- Four of these per machine, 800 a year, locate a microplate on the open stage of a laboratory loader.
- A robot lowers the plate from above and may be more than 1 mm off. The pin must guide it in and then hold it with 0.3 to 0.4 mm of play on each side.
- The plate is 85.48 mm wide. Pins stand on both sides of it, their axes 90.2 mm apart.
- Each pin fits a 3 mm hole through an aluminium rail 5.2 mm thick and 10 mm wide. The plate rests on the rail's top face.
- The rail's underside lies on a bracket, so nothing may stand out below it.
- The robot's gripper needs the space from 10 mm above the rail.
- The only load is the sideways push of a plate of up to 200 g.
- Wiped with 70% ethanol.

With axes 90.2 mm apart, a 4 mm body puts the pins' faces 86.2 mm apart. That leaves 0.36 mm on each side of the plate.

The body is straight for 3.5 mm, to hold the plate once it is down. Above that it tapers to a 1 mm tip, which catches a plate up to 1.8 mm off. The cone is steep, about 18 degrees from upright, so the plate slides down rather than hanging on it. At 8 mm the pin ends 2 mm below the robot's gripper.

The stud is 3.02 mm in a 3 mm hole, a light press fit that needs no screw. A short taper starts it, and the shoulder under the body sets the height. The stud is 4.5 mm long and so ends 0.7 mm inside the rail, clear of the bracket.

All of it is round, so it is turned from bar. Stainless 303 cuts easily and, passivated, stands the wiping.

CAD program (build123d, mm):

```python
"""Stage pin."""

from build123d import *

UP = (0, 0, 1)
PIN_D = 4
STUD = 3


def outline(points):
    """A face through (u, v) or (u, v, corner radius)."""
    face = Face(Wire.make_polygon([p[:2] for p in points]))
    for p in points:
        if len(p) > 2:
            face = face.fillet_2d(p[2], [min(face.vertices(), key=lambda v: (Vector(v) - Vector(p[:2])).length)])
    return face


def turned(profile, y=0):
    """A profile in (radius, z), revolved."""
    revolve(Pos(0, y) * (Plane.XZ * outline(profile)), Axis((0, y, 0), UP))


PRESSED_STUD = [(STUD / 2 - 0.2, -4.5), (STUD / 2 + 0.01, -4), (STUD / 2 + 0.01, 0)]
STAGE_PIN_TIP = [(PIN_D / 2, 0), (PIN_D / 2, 3.5), (0.5, 8)]
profile = PRESSED_STUD + STAGE_PIN_TIP

with BuildPart() as p:
    turned([(0, profile[0][1]), *profile, (0, profile[-1][1])])

result = p.part
```
